A tin toy robot needs a red neck that stands on the flat top of its torso and carries the floor of its head 3.4 mm higher. From the neck's centre, two tabs of the head's floor come down at 8.5 mm to the left and right, each 4 mm wide from front to back and 0.2 mm thick; they pass through the neck and are folded under the torso's top, where an opening of 13.6 by 14 mm must stay clear. The neck bears only the head's weight and the clamp of those tabs, must stay inside the head's outline of 28.4 by 20 mm and clear of two more tabs, which lie folded under the head's floor and reach 1.2 mm in from its front, and is needed 50,000 times a year in sheet that is decorated before it is formed.

The neck is a spacer that shows, so it has to be stiff in height and clean at its edges. A shallow cap drawn from 0.2 mm printed tinplate does both: its closed skirt stands on the torso and takes the clamp of the tabs, and no seam shows.

It is 25.6 by 16.8 mm, which sets it back 1.4 mm from the head at each side and 1.6 mm at front and back, 0.4 mm clear of the tabs folded under the floor at the front. All edges have a radius of 0.9 mm, which the draw needs and the varnish survives. The height is the 3.4 mm of the gap.

Two slots at 8.5 mm from the centre are 4.3 by 0.5 mm, 0.3 mm more than the tabs each way, so the head drops in by hand. The window repeats the torso's opening of 13.6 by 14 mm, with 2 mm corners, and leaves 1.45 mm of metal beside each slot.

CAD program (build123d, mm):

```python
"""Neck."""

from functools import cache
from math import radians, sqrt, tan
from build123d import *

TIN = 0.2  # tinplate
SLOT_PLAY = 0.3  # a slot is so much wider and longer than its tab
TAB_W = 2.4
SKIRT = 4  # wall that a drawn piece has below its rim before it is trimmed
NECK_W, NECK_D, NECK_H, NECK_R = 25.6, 16.8, 3.4, 0.9
NECK_TAB_X = 8.5
NECK_TAB_W = 4
NECK_WINDOW = (13.6, 14, 2)


def slot(at, along, normal, width=TAB_W, t=TIN, depth=1.2, play=SLOT_PLAY):
    """The cutter of a tab's slot, which is long in the direction along."""
    long, wide = width + play, t + play
    return Solid.make_box(long, wide, depth).moved(Plane(at, x_dir=along, z_dir=normal).location * Pos(-long / 2, -wide / 2, -depth / 2))


def window(size, z):
    """The cutter of a window in a wall that lies at z."""
    with BuildPart() as cutter:
        with BuildSketch(Plane.XY.offset(z)):
            RectangleRounded(*size)
        extrude(amount=2 * TIN, both=True)
    return cutter.part


@cache
def cap_form(width, depth, height, r, bevel, inset):
    """A low cap with its rim at z = 0, a bevel round its top and the radius r on all edges."""
    shrink = r * tan(radians(22.5))
    with BuildPart() as form:
        with Locations((0, 0, height - r)):
            Box(width - 2 * r, depth - 2 * r, height + SKIRT, align=(Align.CENTER, Align.CENTER, Align.MAX))
        if bevel:
            chamfer(form.edges().group_by(Axis.Z)[-1], bevel - sqrt(2) * shrink)
        offset(amount=r - inset)
        split(bisect_by=Plane.XY.offset(-SKIRT))
    return form.part


def neck_form(inset):
    return cap_form(NECK_W, NECK_D, NECK_H, NECK_R, 0, inset)


with BuildPart() as neck:
    add(neck_form(0))
    add(neck_form(TIN), mode=Mode.SUBTRACT)
    split(bisect_by=Plane.XY)
    add(window(NECK_WINDOW, NECK_H), mode=Mode.SUBTRACT)
    for side in (1, -1):
        add(slot((side * NECK_TAB_X, 0, NECK_H), (0, 1, 0), (0, 0, 1), NECK_TAB_W), mode=Mode.SUBTRACT)

result = neck.part
```
